A side battery box on a drone leans 22.5 degrees from upright. We want one plate for both its lower and its upper end: 240 a year.

The end measures 141 mm from the box's floor to its cover and 241 mm fore and aft. Corner bars have M3 threads 5 and 136 mm from the floor, ±80 mm from the middle.

At the lower end the pack stands on the plate, between the bars, on a foot of 120 x 220 mm; a 3 g landing makes that 240 N. At the upper end its plug, 14 x 28 mm where it passes the plate, comes out 30.5 mm from the floor and 57.5 mm aft of the middle. A plastic guide is screwed on inside, 70.5 mm from the floor, at ±60 mm. Air should flow through the box.

The lower end sets the strength, the upper one the holes. The plate is 1 mm 7075 sheet, 141 x 241 mm.

With 240 N spread evenly over the 131 mm between screw rows, bending peaks at about 130 MPa, where ports and slots narrow the plate; the yield is near 500. A stiff pack bears nearer the bars, which lowers it.

The plug is 31.3 mm across its corners, so a 38 mm port leaves 3 mm round it. A second port mirrors it, and two more lie towards the cover; with nine slots of 28 x 8 mm they let air out at the upper end; at the lower end the pack's foot covers most of them. The middle stays whole but for the guide's two screw holes, since the moment is greatest there.

The model, in build123d:

```python
"""Bay end."""

from build123d import *

CLEAR = {3: 3.4, 4: 4.5, 5: 5.5, 6: 6.6}
BOX_DEPTH = 241
BOX_T = 1
BAY_H = 141
BAR = 10
BAR_WALL_Y = 80
PORT_D = 38
PORT_X = 88
VENT = (28, 8)
BAY_PORT_Z = 112
END_VENT_PITCH = 22
PACK_SOCKET = (40, 58)
PACK_KEY_SCREW = 60
DOOR_STUD = (5.5, 2)


def mirrored(half):
    """Closes the corners of a right half with those of the left."""
    return [*half, *[(-c[0], *c[1:]) for c in half[::-1] if c[0]]]


def blend(sketch, radius, *points):
    """Rounds the corners of a sketch that lie nearest to the points."""
    fillet([sketch.vertices().sort_by_distance((*p, 0))[0] for p in points], radius)


def outline(*corners):
    """A polygon; a corner (x, y, r) is rounded."""
    with BuildSketch() as sketch:
        Polygon(*[c[:2] for c in corners], align=None)
        for c in corners:
            if len(c) > 2:
                blend(sketch, c[2], c[:2])
    return sketch.sketch


def span(x0, x1, y0, y1):
    return outline((x0, y0), (x1, y0), (x1, y1), (x0, y1))


def panel(x0, x1, y0, y1, holes, vents=(), turn=0, notches=(), thickness=BOX_T):
    """A box plate. holes: (diameter, places); vents: the places of slots; notches: those of notches in its lower edge, of which this plate has none."""
    half = (DOOR_STUD[0] + 0.3) / 2
    with BuildPart() as part:
        with BuildSketch() as sketch:
            add(span(x0, x1, y0, y1))
            fillet(sketch.vertices(), 1)
            for d, places in holes:
                with Locations(*places):
                    Circle(d / 2, mode=Mode.SUBTRACT)
            if vents:
                with Locations(*vents):
                    RectangleRounded(*VENT, 2, rotation=turn, mode=Mode.SUBTRACT)
            for x, y in notches:
                with Locations((x, 0)):
                    add(outline(*mirrored([(half + 1.5, y0 - 0.5), (half, y0 + 1), (half, y + half, half - 0.1)])), mode=Mode.SUBTRACT)
        extrude(amount=thickness)
    return part.part


def wall_screws(height):
    return [(z, s * BAR_WALL_Y) for z in (BAR / 2, height - BAR / 2) for s in (-1, 1)]


BAY_PORT_X = BAY_H / 2 - PACK_SOCKET[0]

ports = [(x, s * y) for x, y in ((BAY_PORT_X, PACK_SOCKET[1]), (BAY_PORT_Z, PORT_X)) for s in (-1, 1)]
vents = [(BAY_PORT_Z, k * END_VENT_PITCH) for k in range(-2, 3)] + [(BAY_PORT_X, s * (PORT_X + k * END_VENT_PITCH)) for s in (-1, 1) for k in (0, 1)]
key_screws = [(BAY_H / 2, s * PACK_KEY_SCREW) for s in (-1, 1)]

result = panel(0, BAY_H, -BOX_DEPTH / 2, BOX_DEPTH / 2, [(CLEAR[3], wall_screws(BAY_H) + key_screws), (PORT_D, ports)], vents)
```
